- Propeller for a racing quadcopter, turning anticlockwise seen from above. Pilots break them often, so it must be cheap and tough.
- Seat: the flat top of the motor bell, z = 0, about 8.4 mm across.
- Shaft: 1.49 mm, standing 4.7 mm above the seat; it must centre the propeller by a push fit.
- Drive: two M2 screws, 5 mm apart, one each side of the shaft.
- Duty: at least 1.45 N of thrust from 17 mN·m at 32,000 rpm, with a pitch speed of about 50 m/s; 37,000 rpm at most.
- Room: the next propeller, of the same size, turns 70.9 mm away. Beside the disc, the nearest fixed part is 37.6 mm from the axis.
- Must run balanced, and nothing may stand proud of the seat.
- 10,000 a year.

Cheap, tough and thin-edged means injection moulding in PA6, which bends before it breaks and flows into edges of 0.3 mm.

Three blades sweep 62.2 mm, leaving 8.7 mm to the next disc. The pitch is 102 mm from three quarters of the radius outward: 32,000 / 60 × 0.102 = 54 m/s. Nearer the hub it eases off, because at 7 mm radius the full pitch would make the blade rise 21 mm across its width of 9.2 mm seen from above. Measured upright, the blades thin from 1.4 mm at the hub to 0.9 mm at the tip, while their edges thicken there to 0.7 mm so that the tip fills. The thrust is still to be measured.

The hub is 9 mm across and 5 mm high, with a 1.47 mm bore for the push fit and 2.2 mm screw holes. Two pockets from below, under a 1 mm roof, avoid thick plastic. The gate sits in a well 0.7 mm deep, so its stub stays off the seat. An equal well opposite keeps the balance.

The part in build123d (millimetres):

```python
"""Propeller CCW."""

import functools
import math
from itertools import accumulate, pairwise
from build123d import *

UP = (Align.CENTER, Align.CENTER, Align.MIN)
SIDES = (1, -1)
LEAD_IN, LEAD_IN_FLARE = 0.3, 0.1  # length and radial opening of the lead-in to a press fit
M2_CLEAR = 2.2
PROP_D, BLADES, BLADE_ANGLE = 62.2, 3, -24.0  # the first blade, from the line of the screws
HUB_D, HUB_H, HUB_ROUND, HUB_BORE, PROP_SCREW_PITCH = 9.0, 5.0, 0.3, 1.47, 5.0  # T-mount: a push fit on the 1.5 shaft, two M2 5 apart
HUB_POCKET, HUB_POCKET_Y, HUB_ROOF = (3.2, 1.7), 2.55, 1.0  # cored from below
GATE_AT, GATE_WELL_W, GATE_WELL_DEPTH = (2.2, 2.3), 1.6, 0.7  # a well under the hub keeps the gate's vestige off the bell, and one opposite keeps the balance
BLADE_CAMBER = 0.05
BLADE = [  # along the span; leading and trailing edge across it; their heights; thickness of the blade and of its edges, which grows at the tip so that it fills
    (1.8, 3.2, -3.2, 4.0, 0.7, 1.5, 0.3), (4.2, 4.2, -4.1, 4.4, 0.5, 1.4, 0.3), (7.0, 4.7, -4.5, 5.5, 0.5, 1.3, 0.3), (11.0, 4.9, -4.7, 6.3, 0.5, 1.2, 0.3),
    (14.2, 4.9, -4.7, 6.6, 0.5, 1.2, 0.3), (17.4, 4.8, -4.5, 6.7, 0.6, 1.1, 0.3), (20.5, 4.5, -4.3, 6.6, 0.7, 1.1, 0.3), (23.6, 3.9, -4.1, 6.3, 0.8, 1.1, 0.3),
    (25.7, 3.4, -4.1, 5.7, 1.0, 1.0, 0.3), (27.8, 2.6, -4.4, 5.2, 1.2, 1.0, 0.4), (29.5, 1.5, -5.2, 4.8, 1.2, 1.0, 0.5), (31.2, -2.6, -6.6, 3.3, 1.3, 0.9, 0.7)]
DRAFT = 0.6


def even(rows, count):
    """Rows at even steps, on curves that pass through the given ones and never overshoot them."""
    steps = [math.hypot(b[0] - a[0], max(abs(v - u) for u, v in zip(a[1:3], b[1:3]))) for a, b in pairwise(rows)]
    rates = [[(v - u) / h for u, v in zip(a, b)] for (a, b), h in zip(pairwise(rows), steps)]
    slopes = [rates[0], *([2 * p * q / (p + q) if p * q > 0 else 0 for p, q in zip(a, b)] for a, b in pairwise(rates)), rates[-1]]
    starts, out = [0, *accumulate(steps)], []
    for i in range(count):
        s = i * starts[-1] / (count - 1)
        k = min(sum(s > start for start in starts[1:]), len(steps) - 1)
        t, h = (s - starts[k]) / steps[k], steps[k]
        out.append([(1 + 2 * t) * (1 - t) ** 2 * a + t * (1 - t) ** 2 * h * p + t * t * (3 - 2 * t) * b + t * t * (t - 1) * h * q
                    for a, b, p, q in zip(rows[k], rows[k + 1], slopes[k], slopes[k + 1])])
    return out


def smooth(points):
    return Edge.make_spline(points, parameters=list(range(len(points))))


def closed(*curves):
    """A loop of curves, each joined to the next by a straight line; a curve of one point is a corner."""
    links = [Edge.make_line(a[-1], b[0]) for a, b in pairwise(curves + curves[:1])]
    return Wire([edge for curve, link in zip(curves, links) for edge in ([smooth(curve), link] if len(curve) > 1 else [link])])


def lead_in(bore):
    """The cone that opens a bore's lower end."""
    return Solid.make_cone(bore / 2 + LEAD_IN_FLARE, bore / 2, LEAD_IN)


def paired(x, y):
    return [(side * x, y) for side in SIDES]


PROP_HOLES = paired(PROP_SCREW_PITCH / 2, 0)


def blade_curve(row, face):
    """Points from the leading to the trailing edge: on the upper face (1), the camber line (0) or the lower face (-1)."""
    span, lead, trail, lead_z, trail_z, thick, land = row
    points = []
    for f in (0, 0.04, 0.13, 0.28, 0.48, 0.68, 0.86, 1):
        fullness = 2.6 * math.sqrt(f) * (1 - f)
        camber = 4 * BLADE_CAMBER * (lead - trail) * f * (1 - f)
        points.append(Vector(span, lead + (trail - lead) * f, lead_z + (trail_z - lead_z) * f + camber + face * (land + (thick - land) * fullness) / 2))
    return points


def blade_rows():
    return even(BLADE, 22)


def hub_pockets():
    with BuildPart() as pockets:
        with BuildSketch():
            with GridLocations(0, 2 * HUB_POCKET_Y, 1, 2):
                SlotOverall(*HUB_POCKET)
        extrude(amount=HUB_H - HUB_ROOF, taper=DRAFT)
        with BuildSketch():
            for side in SIDES:
                gate, pocket = Vector(GATE_AT) * side, Vector((HUB_POCKET[0] - HUB_POCKET[1]) / 2, HUB_POCKET_Y) * side
                SlotCenterPoint((gate + pocket) / 2, gate, GATE_WELL_W)
        extrude(amount=GATE_WELL_DEPTH, taper=DRAFT)
        add(lead_in(HUB_BORE))
    return pockets.part


def propeller_hub():
    with BuildPart() as hub:
        Cone(HUB_D / 2, HUB_D / 2 - HUB_H * math.tan(math.radians(DRAFT)), HUB_H, align=UP)
        fillet(hub.edges().group_by(Axis.Z)[-1], HUB_ROUND)
        Hole(HUB_BORE / 2)
        with Locations(PROP_HOLES):
            Hole(M2_CLEAR / 2)
        add(hub_pockets(), mode=Mode.SUBTRACT)
    return hub.part


@functools.cache
def make_propeller_ccw():
    with BuildPart() as blade:
        add(Solid.make_loft([closed(blade_curve(row, 1), blade_curve(row, -1)[::-1]) for row in blade_rows()]))
        Cylinder(PROP_D / 2, 4 * HUB_H, mode=Mode.INTERSECT)
        Hole(HUB_D / 2 - 0.3)
    with BuildPart() as propeller:
        with PolarLocations(0, BLADES, BLADE_ANGLE):
            add(blade.part)
        add(propeller_hub())
    return propeller.part


result = make_propeller_ccw()
```
